Job: when a throttle loses power below its rest angle, this spring lifts the gear back up against a lever that stands still.

- Torque between lever and gear: at least 0.3 N m at rest, at most 0.75 N m with the gear 12° further shut
- Both ends pull on 4.4 mm posts, one on the lever and one on the gear, on a 17.9 mm radius and about 69° apart at rest
- Sleeve inside the coils: 12.7 mm radius
- Coils must stay within 16.7 mm radius
- Axial room: 6.8 mm between lever and gear
- Annual quantity 200,000; -30 to 120 °C

Only 6.8 mm of height is free, so there is room for two turns and a bit. With so few turns the spring is stiff, but it works through just 12°, and that is acceptable.

I use 1.8 mm oil-tempered SiCr wire on a 28.5 mm mean diameter, with 2.2 turns at 2.1 mm pitch, 6.4 mm high over the wire. These are its sizes as fitted at rest, and the program draws it so. It must be coiled 48° more open: free, it has 2.05 turns on a 30.4 mm mean diameter, and its hooks' centres are 18° apart instead of 66°. The rate is about 9.5 N mm per degree. Fitted with 48° of preload it gives 0.45 N m at rest, and at 60° it gives 0.57 N m. The wire's bending stress is then about 1,000 MPa.

It is coiled left-handed, so that closing the gear tightens it. At the shut end the coils still clear the sleeve by about 0.4 mm. Each end is a round hook of 2.7 mm inside radius, open enough to drop over its post.

CAD program (CadQuery, mm):

```python
"""Default spring, drawn as fitted at rest, with its 48 degrees of preload wound in; not its free shape."""

from math import cos, radians, sin
import cadquery as cq

DEFAULT = (14.25, 1.8, 2.1, 154, -786, 0, 48)
HOOK_R = 3.6
HOOK_TAIL = 3.6


def polar(r, angle):
    return r * cos(radians(angle)), r * sin(radians(angle))


def hook_at(spring, last):
    """The plane of a spring's first or last hook, from its centre: x runs on from the coil's end, y points outward."""
    r, _, pitch, start, winding, *_ = spring
    angle, way = start + winding * last, (1 if winding > 0 else -1) * (1 if last else -1)
    return cq.Plane(
        origin=(*polar(r + HOOK_R, angle), last * pitch * abs(winding) / 360),
        xDir=(*polar(way, angle + 90), 0),
        normal=(0, 0, -way),
    )


def spring_path(spring):
    r, _, pitch, start, winding, leg, _ = spring
    coil = cq.Wire.makeHelix(pitch, pitch * abs(winding) / 360, r, lefthand=winding < 0)
    coil = coil.rotate(cq.Vector(0, 0, 0), cq.Vector(0, 0, 1), start)
    hook = (0, -HOOK_R), (HOOK_R, 0), (0, HOOK_R), (-HOOK_TAIL, HOOK_R)
    first, last = ([hook_at(spring, end).toWorldCoords(point) for point in hook] for end in (False, True))
    lead = [cq.Edge.makeLine(first[3], first[2]), cq.Edge.makeThreePointArc(*first[2::-1])]
    if leg:
        lead = [cq.Edge.makeLine(first[0] + cq.Vector(*polar(leg, start - 90)), first[0])]
    return cq.Wire.assembleEdges(
        [*lead, *coil.Edges(), cq.Edge.makeThreePointArc(*last[:3]), cq.Edge.makeLine(*last[2:])]
    )


spring = DEFAULT

path = spring_path(spring)
result = (
    cq.Workplane(cq.Plane(origin=path.startPoint(), normal=path.tangentAt(0)))
    .circle(spring[1] / 2)
    .sweep(path, transition="transformed")
)
```
